At the foot of each drone leg, a plastic fitting has a round neck, 22 mm outside, slit down its length. The 16 mm leg tube stands inside. Your part has two jobs: squeeze the top of that neck shut on the leg, and carry a lamp that the pilot sees from behind.

Measure from the neck's top edge and the leg's axis. The neck stands clear for 27 mm down from there. The lamp is a round module, 12 mm across and 7 mm tall, with its lead at the back. That lead runs down the aft side of the leg from above. It will see vibration, bumps on landing and sunlight. Output is 200 a year, and a lamp should be replaceable together with its holder.

Clamp and lamp housing in one piece is an awkward shape to mill, and 200 a year won't pay for a mould, so it is powder-printed in PA12.

The clamp is a collar 9 mm high, 22 mm inside and 28 mm outside, with a 3 mm slit on the side away from the lamp. An M3 screw and lock nut, 16 mm from the axis, draw its two lugs together. That closes the collar and the neck within it.

The pod is 22 x 16 mm and hangs partly below the collar, starting 12 mm from the axis. That leaves 1 mm to the neck, so the pod doesn't hinder the clamping. The lamp is glued 5 mm deep into a 12.4 mm pocket, and its last 2 mm stand out to be seen. A narrower 9 mm recess behind leaves room for the joint. The lead drops in through a 3 mm hole from the top, so no wire loops outside.

The part in CadQuery (millimetres):

```python
"""Lamp holder. A slit collar that closes the tee's neck on the leg, with a pod for a lamp.
The origin is on the leg's axis at the collar's underside, 9 below the neck's top edge; Z runs up the leg, and the lamp faces aft, toward -Y."""

import cadquery as cq

BOND = 0.2  # room for epoxy: on the diameter of a drilled seat, on each side of a printed one
TEE_NECK_D = 22
TEE_BOSS_X = 5
COLLAR_D, COLLAR_H, COLLAR_SCREW_Y, COLLAR_SLIT = 28, 9, 16, 3
POD_W, POD_H, POD_Z, POD_BACK, POD_FRONT = 22, 16, -6, 12, 23
LAMP_D = 12
LAMP_SUNK = 5

boss = (
    cq.Workplane("XY")
    .box(2 * TEE_BOSS_X, COLLAR_SCREW_Y + 4.5, COLLAR_H, centered=(True, False, False))
    .edges("|Z")
    .fillet(1.5)
)
bridge = (
    cq.Workplane("XY", origin=(0, 5 - POD_FRONT, 0))
    .box(12, POD_FRONT - 5, COLLAR_H, centered=(True, False, False))
    .edges("|Z")
    .fillet(2)
)
bore = cq.Workplane("XY").circle(TEE_NECK_D / 2).extrude(COLLAR_H)
slit = cq.Workplane("XY").box(COLLAR_SLIT, COLLAR_D, COLLAR_H, centered=(True, False, False))

pod = (
    cq.Workplane("XZ", origin=(0, -POD_BACK, POD_Z))
    .rect(POD_W, POD_H)
    .extrude(POD_FRONT - POD_BACK)
    .edges("|Y")
    .fillet(7)
    .faces("<Y")
    .edges()
    .chamfer(1)
)

holder = (
    cq.Workplane("XY")
    .circle(COLLAR_D / 2)
    .extrude(COLLAR_H)
    .union(boss)
    .union(bridge)
    .cut(bore)
    .cut(slit)
    .union(pod)
)

holder = (
    holder.copyWorkplane(cq.Workplane("XZ", origin=(0, -POD_FRONT, POD_Z)))
    .cboreHole(9, LAMP_D + 2 * BOND, LAMP_SUNK, LAMP_SUNK + 4.5)
    # for the lead
    .copyWorkplane(cq.Workplane("XY", origin=(0, 1 - COLLAR_D / 2 - 2, COLLAR_H)))
    .hole(3, COLLAR_H - POD_Z)
    .copyWorkplane(cq.Workplane("YZ", origin=(TEE_BOSS_X + 8, COLLAR_SCREW_Y, COLLAR_H / 2)))
    .cboreHole(3.4, 7, 8, TEE_BOSS_X + 8)
    .copyWorkplane(cq.Workplane("ZY", origin=(-TEE_BOSS_X - 8, COLLAR_SCREW_Y, COLLAR_H / 2)))
    .cboreHole(3.4, 7, 8, TEE_BOSS_X + 8)
)

result = holder
```
